The battery of a powered walker lies in a box under a hinged lid, which the user opens by hand to take it out.

Origin: the middle of the box, on the deck that the lid shuts on; x along, y across, z up.
- The box is 78.5 mm wide at the deck. Its sides lean in by 2.5°, and its top is an arch of radius 260, 19 mm high in the middle. The lid completes this shape from x = −17 to the end at 68.
- Hinge: two 2 mm pins, at x 4 and 44, y 43.5, z 0. They are pressed into the box's lugs, which there take up x 1.2 to 3.6 and 44.4 to 46.8. It must open at least 120°.
- Battery: 71 × 44 mm, centred at x 24, its top at z 15.3. Its contacts are toward the hinge, and the shut lid must keep it on them.
- A magnet, 3 × 2 mm, faces up at x 40, y −34, z 3.2.
- A curb 3 mm high surrounds the battery bay; its outside is at x −13.8 and 61.8, y ±30.8. Rain; 2,000 a year.

The lid is a shell with 2 mm walls that carries on the box's sloped sides and arch, with a 0.3 mm gap at the joint. Its skirt comes down to the deck outside the 3 mm curb, so rain must climb the curb to reach the battery.

Two ribs across the inside hold the battery. They lie 0.3 mm above it, and on the side away from the hinge each has a leg that slopes by 15°. As the lid shuts, the legs push the battery the last 1.2 mm or so onto its contacts: they slope out by 2.3 mm, but the lid's swing takes 1.4 mm of that, and the battery's rounded top edge gives about 0.3 mm back. The battery has 6.8 mm to slide, so the user must first push it nearly home by hand. If it stands further out, the legs land on its top and the lid's edge stays some 10 mm open.

The hinge lugs are about 3 mm thick, with 2.2 mm holes for the pins. Their noses meet the box at 132°, which serves as the stop. A second magnet sits in a pocket over the first and holds the lid shut; a dent 28 mm wide gives a finger its hold.

PC-ABS of class V0 is tough and resists flame beside a lithium battery. Moulding forms ribs, lugs and pocket together; one slide makes the dent.

CAD program (build123d, mm):

```python
"""Lid. z = 0 is 40 below the deck that it shuts on; x and y are the brief's."""

import math
from build123d import *

SIDES = (-1, 1)  # the way outward along x at each hinge
CUT = Mode.SUBTRACT
BOX_L = 140
BOX_W = 82
BOX_R = 12
BOX_UP = 59
BOX_CROWN_R = 260
UPPER_DRAFT = 2.5
DECK_Z = 40
LID_FROM = -17
HINGE_Y = 43.5
HINGES_AT = (4, 44)
CURB_H = 3
MAGNET_AT, MAGNET_D, MAGNET_H = (40, -33.9), 3, 2
BAY_FLOOR = 7.5
PACK_W = 44
PACK_H = 47.8
KEEPERS_AT = (4, 44)
KEEPER_SLOPE = 15


def sin(a):
    return math.sin(math.radians(a))


def tan(a):
    return math.tan(math.radians(a))


def facing(origin, z_dir, x_dir=None):
    return Plane(origin=origin, x_dir=x_dir, z_dir=z_dir).location


def corners(points, grow=0.0):
    """Corners (x, y, radius) of an outline that runs anticlockwise, moved out by grow."""
    moved = []
    for before, here, after in zip([points[-1], *points[:-1]], points, [*points[1:], points[0]]):
        at = Vector(*here[:2])
        into, out = (at - Vector(*before[:2])).normalized(), (Vector(*after[:2]) - at).normalized()
        at += Vector(into.Y + out.Y, -into.X - out.X) * (grow / (1 + into.dot(out)))
        radius = max(here[2] + grow * math.copysign(1, into.cross(out).Z), 0.2) if len(here) > 2 and here[2] else 0
        moved.append((at.X, at.Y, radius))
    return moved


def shape(points, grow=0.0):
    """A face inside those corners, each rounded by its radius."""
    points, runs = corners(points, grow), []
    for before, (x, y, radius), after in zip([points[-1], *points[:-1]], points, [*points[1:], points[0]]):
        at = Vector(x, y)
        back, on = (Vector(*before[:2]) - at).normalized(), (Vector(*after[:2]) - at).normalized()
        half = back.get_angle(on) / 2
        runs.append((at + back * (radius / tan(half)), at + (back + on).normalized() * (radius / sin(half) - radius), at + on * (radius / tan(half))) if radius else (at, None, at))
    edges = []
    for (start, middle, end), following in zip(runs, runs[1:] + runs[:1]):
        edges += [Edge.make_three_point_arc(start, middle, end)] if middle is not None else []
        edges += [Edge.make_line(end, following[0])] if (end - following[0]).length > 1e-6 else []
    return Face(Wire(edges))


def oblong(length, width, radius=0, x=0, y=0):
    return [(x + i * length / 2, y + j * width / 2, radius) for i, j in ((-1, -1), (1, -1), (1, 1), (-1, 1))]


def block(points, *levels):
    """The solid through an outline at each level (z, grow)."""
    return Solid.make_loft([shape(points, grow).moved(Pos(0, 0, z)).outer_wire() for z, grow in levels], ruled=True)


def drafted(points, parting, *ends, draft=1.0):
    """An outline on the parting, drawn in by the draft toward one end or both."""
    return block(points, *sorted([(parting, 0), *((z, -abs(z - parting) * tan(draft)) for z in ends)]))


def peg(start, direction, d, length, end_d=None):
    plane = Plane(start, z_dir=direction)
    return Solid.make_cone(d / 2, end_d / 2, length, plane) if end_d else Solid.make_cylinder(d / 2, length, plane)


def boss(x, y, z0, z1, d, draft=1.0):
    """A round boss or core pin, d across at z0 and drafted toward z1."""
    return peg((x, y, z0), (0, 0, z1 - z0), d, abs(z1 - z0), d - 2 * abs(z1 - z0) * tan(draft) if draft else None)


def holes(rows):
    """Holes from rows (at, along, d, depth)."""
    return [peg(Vector(at) - Vector(along), along, d, depth + 1).rotate(Axis(at, along), 30) for at, along, d, depth, *_ in rows]


BOX_OUTLINE = oblong(BOX_L, BOX_W, BOX_R)
LID_GAP = 0.3


def crown(drop):
    """All that lies under the arched top, lowered by drop."""
    radius, half = BOX_CROWN_R - drop, BOX_W / 2 + 10
    top, edge = BOX_UP - drop, BOX_UP - BOX_CROWN_R + math.sqrt(radius**2 - half**2)
    wire = Wire([Edge.make_three_point_arc((half, edge), (0, top), (-half, edge)), *Wire.make_polygon([(-half, edge), (-half, -20), (half, -20), (half, edge)], close=False).edges()])
    return Solid.extrude(Plane.YZ.offset(-BOX_L) * Face(wire), (2 * BOX_L, 0, 0))


def upper_body(inset, bottom=0):
    return block(BOX_OUTLINE, *((z, -inset - z * tan(UPPER_DRAFT)) for z in (bottom, BOX_UP + 1))) & crown(inset)


def hinge_holes(d, *how):
    return [((x + 4 * s, HINGE_Y, DECK_Z), (-s, 0, 0), d, 9, *how) for x, s in zip(HINGES_AT, SIDES)]


def knuckle(x, outline, parting):
    """A lug 3 thick at x, from its outline (y, z)."""
    return Solid.extrude(Plane.YZ.offset(x - 2) * shape(outline), (4, 0, 0)) & block(oblong(3.2, 2 * BOX_W, 0, x), (parting - 8, -0.08), (parting, 0), (parting + 50, -0.5))


WALL_AT_DECK = BOX_W / 2 - DECK_Z * tan(UPPER_DRAFT)
MAGNET_Z = DECK_Z + CURB_H + 0.2  # where the two magnets of the lid meet
LID_HOLES = hinge_holes(2.2)
FINGER_AT = (6, -BOX_W / 2 + 50 * tan(UPPER_DRAFT), 50)


def finger_dent():
    return drafted(oblong(28, 5, 2.4), 1, -1, draft=10).moved(facing(FINGER_AT, (0, -1, 0), (1, 0, 0)))


def keeper(x):
    """A rib that lies 0.3 over the battery, and wedges it onto its contacts as the lid shuts."""
    top, side, tip = BAY_FLOOR + PACK_H + 0.3, 0.5 - PACK_W / 2, DECK_Z + 7
    foot = side - (top - tip) * tan(KEEPER_SLOPE)
    rib = Solid.extrude(Plane.YZ.offset(x - 1) * shape([(foot - 3, tip), (foot, tip), (side, top), (-side, top), (-side, BOX_UP), (foot - 4, BOX_UP)]), (2, 0, 0))
    return rib & drafted(oblong(1.4, BOX_W, 0, x), BOX_UP, DECK_Z, draft=0.6) & crown(1)


drilled = True

def zone(inset, bottom):
    return block(oblong(BOX_L, 2 * BOX_W, 0, LID_FROM + LID_GAP + inset + BOX_L / 2), (bottom, 0), (BOX_UP + 2, -0.2))

with BuildPart() as piece:
    add(upper_body(0))
    fillet(piece.faces().sort_by(Axis.Z)[-1].edges(), 2)
    add(zone(0, DECK_Z), mode=Mode.INTERSECT)
    add(upper_body(2) & zone(2, DECK_Z - 1), mode=CUT)
    add([keeper(x) for x in KEEPERS_AT])
    add(drafted(oblong(5.4, 7, 0.6, MAGNET_AT[0], MAGNET_AT[1] - 0.8), MAGNET_Z + 0.1, BOX_UP, draft=-0.6) & upper_body(0.6))
    add([boss(*MAGNET_AT, MAGNET_Z, MAGNET_Z + 0.1 + MAGNET_H, MAGNET_D + 0.15, 0), boss(*MAGNET_AT, MAGNET_Z, BOX_UP - 4.5, MAGNET_D - 0.6, 0.6)], mode=CUT)
    lug = [(WALL_AT_DECK - 1, DECK_Z), (WALL_AT_DECK + 1, DECK_Z), (HINGE_Y - 2.6, DECK_Z - 3, 2), (HINGE_Y + 2.4, DECK_Z - 3, 2), (HINGE_Y + 6.2, DECK_Z), (HINGE_Y + 2.4, DECK_Z + 3.2, 2), (WALL_AT_DECK - 1, DECK_Z + 4.5)]
    add([knuckle(x - way_out * 1.8, lug, DECK_Z) for x, way_out in zip(HINGES_AT, SIDES)])  # their noses stop it when open
    add(finger_dent(), mode=CUT)
    if drilled:
        add(holes(LID_HOLES), mode=CUT)

result = piece.part
```
